This wall separates a switchgear tank from the spring mechanism bolted to its front. Apart from narrow strips along its edges, both sides share the same gas. Origin: middle of the lower edge; x to the right, z up.

Requirements:
- Welded to the floor at z = 0, to a rim at z = 386 mm, and to the flanges of the stainless side walls at x = ±205 mm. A flat gasket crosses those side seams outside.
- The main shaft, with its cranks, is passed through in assembly. It sweeps x = 70 to 186 and z = 220 to 325 mm.
- A cable grommet for a 20 mm hole sits at (-105, 156).
- The mechanism stands on four 20 mm bosses at (-170, 292), (-165, 84), (130, 72) and (94, 162). It loads the wall with 1.5 kN in its plane.
- A spring post at (-43, 244) adds 630 N, parallel to the wall and 20 mm behind it.
- Quantity: 1,000 a year.

Since the gas is the same on both sides, the wall mainly carries loads in its own plane, where sheet is stiff. I take 3 mm stainless 304, which welds to its neighbours. The side walls bring the flanges, so this piece stays a flat blank of 410 x 386 mm: one laser cut, no bends, and a flat face for the gasket.

One window does two jobs: it passes the shaft and lets the gas through. It measures 146 x 126 mm, centred at (122, 265). That clears the swept cranks by 21 mm on the left, 9 on the right, 18 below and 3 above. Its corners have a 15 mm radius, so no sharp notch starts a crack.

The weak place is the strip to the right of the window, only 10 mm wide. The seam and the side wall's flange back it up. The nearest boss keeps 30 mm from the window's lower edge. The 20 mm cable hole is cut in the same pass.

The model, in FreeCAD:

```python
"""Front wall, drawn lying flat: the brief's z is y here, and the thickness runs along z, from the tank's side at 0 to the mechanism's at 3.
WINDOW_AT and WIRE_HOLE_AT count their heights from 58 below the lower edge."""

import FreeCAD as App
import Part
from FreeCAD import Vector

WALL = 3
TANK_BOTTOM, TANK_TOP = 55, 450
RIM_T = 6
FLOOR_Z = TANK_BOTTOM + WALL
WALL_H = TANK_TOP - RIM_T - FLOOR_Z
SEAM_X = 205  # where the side walls' flanges meet the end walls; the seams are dressed flush under the cover's gasket
WINDOW_AT, WINDOW_W, WINDOW_H = (122, 323), 146, 126  # passes the main shaft with its cranks
WALL_GROMMET = (20, 12, WALL)
WIRE_HOLE_AT = Vector(-105, 214, 0)

wall = Part.makeBox(2 * SEAM_X, WALL_H, WALL, Vector(-SEAM_X, 0, 0))

window = Part.makeBox(
    WINDOW_W,
    WINDOW_H,
    3 * WALL,
    Vector(WINDOW_AT[0] - WINDOW_W / 2, WINDOW_AT[1] - FLOOR_Z - WINDOW_H / 2, -WALL),
)
corners = [e for e in window.Edges if e.BoundBox.ZLength > WALL]
window = window.makeFillet(15, corners)

wire_hole = Part.makeCylinder(WALL_GROMMET[0] / 2, 3 * WALL, WIRE_HOLE_AT - Vector(0, FLOOR_Z, WALL))

result = wall.cut(window).cut(wire_hole)
Part.show(result)
```
